Closes the rear of a survey drone's pod, and carries the pusher motor and the rear landing leg. 120 a year.

Datum: thrust axis at the pod's rear edge; distances run aft.

- Pod edge: oval, about 80 × 82 mm, centred 9 mm below the axis. The frame inside it reaches 12 mm aft, with three screw bosses at 7 mm, at 0°, 100° and 260° from the crown. At the keel its rim is cut away from 7 mm aft, 12 mm wide, to clear the leg's socket.
- Motor carrier: a 3 mm cross with its front face at 99 mm. Arms are 10 mm wide, on the diagonals, out to radius 24.5, with M3 threads at radius 19.5.
- Behind it the 42 mm motor bell turns from 109 mm, the propeller from 145 mm.
- Leg: upright plate 6 mm thick, from 12 to 58 mm, entering from below to 27 mm under the axis.
- Loads: about 40 N forward thrust, 1.3 N m motor torque, 240 N up the leg.
- The motor needs cooling air from outside. Sun, dust, 40 °C.

The cone must be a smooth tail, a motor mount, an air duct and a leg socket at once. Sintered PA12 makes that in one piece without supports or a tool, which suits 120 a year.

- The skin is 1 mm and 142 mm long, ending short of the propeller.
- Four lugs, 14 mm wide and 7.2 mm thick, stand ahead of the cross. Thrust pushes the cross forward on to them, so the screws only hold it there. A recess with 0.15 mm of play centres it and takes the torque.
- Two scoops on the upper flanks let air in. It passes between the lugs to the motor; a solid wall would block it.
- The leg enters a socket with walls about 2.4 mm thick, and two 2 mm cross webs carry its side load to the skin.
- Three 3.2 mm holes with small flat seats match the frame's bosses.

The part in build123d (millimetres):

```python
"""Tail cone.

x runs forward, y to the left, z up. The brief's datum, the thrust axis at the pod's rear edge, lies at x = -550, y = 0, z = 194.
"""

import functools
import math
from build123d import *

LEFT, RIGHT = 1, -1
SIDES = (LEFT, RIGHT)
BOND = 0.1  # glue line
PRINT_WALL = 1.2
MOTOR_CIRCLE = 25
NOSE_X = 426
POD_REAR = -550
POD_TIP = -692
THRUST_Z = 194
POD_ROWS = [(NOSE_X, 0, 163, 0), (414, 24, 163, 23), (390, 41, 165, 40), (346, 58, 169, 56), (288, 70, 174, 68), (220, 78, 179, 78), (140, 82, 184, 82), (60, 81, 189, 81), (0, 79, 191, 80), (-100, 75, 192, 75),
            (-190, 70, 191, 69), (-310, 63, 187, 62), (-450, 52, 184, 52), (-530, 43, 184, 44), (-590, 34, 188, 35), (-640, 28, 193, 28), (POD_TIP, 25, THRUST_Z, 25)]
POD_FULL = 2.2
CONE_WALL = 1
REAR_LEG = 6
REAR_LEG_TOP = 167
REAR_LEG_ROOT = (-608, -562)
CONE_SCREW_X, CONE_SCREWS = POD_REAR - 7, (0, 100, 260)
SCOOP_X, SCOOP_ANGLE, SCOOP_ROWS = -574, 62, [(0, 0, 13, 10), (-20, 0, 11.5, 8), (-54, -1.5, 5, 2.5)]  # x, lift, half width, height
FIREWALL_X, FIREWALL, FIREWALL_ARM, FIREWALL_SCREWS, FIREWALL_LUG = -652, 3, 10, 19.5, (14, 7.2)  # a cross, which the thrust presses on four lugs of the cone
ALONG_X = Rot(0, 90, 0)
ACROSS = Plane.YZ.location  # a flat piece stood up in the yz plane
MOTOR_HOLES = [(MOTOR_CIRCLE / 2 * math.cos(a), MOTOR_CIRCLE / 2 * math.sin(a)) for a in map(math.radians, (45, 135, 225, 315))]
FIREWALL_HOLES = [(x * FIREWALL_SCREWS * 2 / MOTOR_CIRCLE, y * FIREWALL_SCREWS * 2 / MOTOR_CIRCLE) for x, y in MOTOR_HOLES]


def handed(shape, side):
    return shape if side == LEFT else shape.mirror(Plane.XZ)


def block(x0, x1, y0, y1, z0, z1, at=Location()):
    return Solid.make_box(x1 - x0, y1 - y0, z1 - z0, Plane(at * Pos(x0, y0, z0)))


def rod(at, d, z0, z1):
    """A cylinder along the z axis of a place."""
    return Solid.make_cylinder(d / 2, z1 - z0, Plane(at * Pos(0, 0, z0)))


def cut(*tools):
    for tool in tools:
        add(tool, mode=Mode.SUBTRACT)


def fuse(*solids):
    for solid in solids:
        add(solid)


def blend(rows, u):
    """The row at u, on curves that pass through the given rows and never overshoot them."""
    steps = [b[0] - a[0] for a, b in zip(rows, rows[1:])]
    rates = [[(q - p) / h for p, q in zip(a[1:], b[1:])] for a, b, h in zip(rows, rows[1:], steps)]
    slopes = [rates[0], *([2 * p * q / (p + q) if p * q > 0 else 0 for p, q in zip(a, b)] for a, b in zip(rates, rates[1:])), rates[-1]]
    k = sum(r[0] < u for r in rows[1:-1])
    h, t = steps[k], (u - rows[k][0]) / steps[k]
    return [(1 + 2 * t) * (1 - t) ** 2 * a + t * (1 - t) ** 2 * h * p + t * t * (3 - 2 * t) * b + t * t * (t - 1) * h * q for a, b, p, q in zip(rows[k][1:], rows[k + 1][1:], slopes[k], slopes[k + 1])]


def spread(a, b, count):
    return [a + (b - a) * k / (count - 1) for k in range(count)]


def oval(angle, full):
    """A point of the unit superellipse, at an angle from its top."""
    s, c = math.sin(math.radians(angle)), math.cos(math.radians(angle))
    r = (abs(s) ** full + abs(c) ** full) ** (-1 / full)
    return r * s, r * c


def inside(surface, x, angle, inset):
    """The point of a section across x that lies inset under a surface, and the outward normal there."""
    normal = (surface(x, angle + 0.1) - surface(x, angle - 0.1)).cross(surface(x - 0.02, angle) - surface(x + 0.02, angle)).normalized()
    flat = Vector(0, normal.Y, normal.Z)
    return surface(x, angle) - flat * (inset / flat.length**2), normal


def flank(surface, x, inset=0.0, start=0, bed=0.0):
    """Half a section across x: the left one from crown to keel, or, from 180, the right one back up."""
    at = lambda angle: inside(surface, x, angle, inset + bed * math.cos(math.radians(2 * angle)) ** 2)[0]
    ways = [(at(a + 0.05) - at(a - 0.05)) * 150 for a in (start, start + 180)]
    return Edge.make_spline([at(a) for a in spread(start, start + 180, 13)], ways, parameters=list(range(13)), scale=False)


def hull(surface, stations, inset=0.0, bed=0.0):
    return Solid.make_loft([Wire([flank(surface, x, inset, start, bed) for start in (0, 180)]) for x in stations])


def firewall_cross(play=0.0):
    with BuildSketch() as cross:
        for turn in (45, -45):
            SlotCenterToCenter(2 * FIREWALL_SCREWS, FIREWALL_ARM + 2 * play, turn)
        Circle(11 + play)
        fillet(cross.vertices().filter_by(lambda v: math.hypot(v.X, v.Y) < 12), 2)
    return cross.sketch


POD_BY_ROOT = [(math.sqrt(NOSE_X - x), *rest) for x, *rest in POD_ROWS]  # even in the root of the distance, for a round nose


@functools.cache
def pod_row(x):
    return blend(POD_BY_ROOT, math.sqrt(NOSE_X - x))


def pod_surface(x, angle):
    half, middle, high = pod_row(x)
    y, z = oval(angle, POD_FULL)
    return Vector(x, half * y, middle + high * z)


def pod_stations(x0, x1):
    a, b = math.sqrt(NOSE_X - x0), math.sqrt(NOSE_X - x1)
    return [NOSE_X - u * u for u in spread(a, b, max(3, round((a - b) / 0.7) + 1))]


def pod_body(x0, x1, inset=0.0, bed=0.0):
    return hull(pod_surface, pod_stations(x0, x1), inset, bed)


def wall_across(x0, x1, z0=50, z1=300):
    return block(x0, x1, -100, 100, z0, z1)


def on_pod(x, angle, lift=0.0, along=(1, 0, 0)):
    """A place on the pod's outer face, with z outward and x toward along."""
    point, normal = inside(pod_surface, x, angle, 0)
    return Plane(point + normal * lift, Vector(along) - normal * normal.dot(Vector(along)), normal).location


CONE_SEATS = [on_pod(CONE_SCREW_X, angle, 0.4) for angle in CONE_SCREWS]


def both_sides(*solids):
    return [handed(solid, side) for side in SIDES for solid in solids]


front, axis = POD_REAR - 2 * BOND, Pos(0, 0, THRUST_Z) * ALONG_X
x0, x1 = REAR_LEG_ROOT
scoop = on_pod(SCOOP_X, SCOOP_ANGLE, -1.5)
hood = lambda inset, lead: Solid.make_loft([Wire([Edge.make_ellipse(w - inset, h - inset, Plane(scoop * Pos(x, 0, z) * ACROSS))]) for x, z, w, h in [(lead, *SCOOP_ROWS[0][1:]), *SCOOP_ROWS[1:]]])
with BuildPart() as cone:
    fuse(pod_body(POD_TIP, front), *both_sides(hood(0, 0)), *(rod(seat, 8, -1, 0) for seat in CONE_SEATS))
    seat, (width, thick) = FIREWALL_X + FIREWALL, FIREWALL_LUG  # a ring with four lugs, which seat and centre the firewall; the air passes between them
    bore = rod(axis, 2 * FIREWALL_SCREWS + FIREWALL_ARM + 1.6, POD_TIP, front) - [block(FIREWALL_SCREWS - 3.8, 40, -width / 2, width / 2, POD_TIP, front, axis * Rot(0, 0, 45 + 90 * k)) for k in range(4)]
    ledge = wall_across(FIREWALL_X + BOND, seat + thick) - bore
    socket = block(x0 - 3, x1 + 2, -REAR_LEG / 2 - 2.5, REAR_LEG / 2 + 2.5, 100, REAR_LEG_TOP + 2)
    webs = [wall_across(x, x + 2, 100, REAR_LEG_TOP + 2) for x in (x0 - 3, x1 - 5)]  # they take the leg's side load
    cut(pod_body(POD_TIP - 1, front + 1, CONE_WALL) - ledge - socket - webs, *both_sides(hood(PRINT_WALL, 0.5)))
    cut(block(x0 - BOND, x1 + BOND, -REAR_LEG / 2 - BOND, REAR_LEG / 2 + BOND, 100, REAR_LEG_TOP), *(rod(seat, 3.2, -4, 1) for seat in CONE_SEATS))
    cut(Solid.extrude(firewall_cross(0.15).face(), (0, 0, -FIREWALL - 1)).moved(axis * Pos(0, 0, seat)), *(rod(axis * Pos(x, y), 3.4, seat, seat + thick) for x, y in FIREWALL_HOLES))

result = cone.part
```
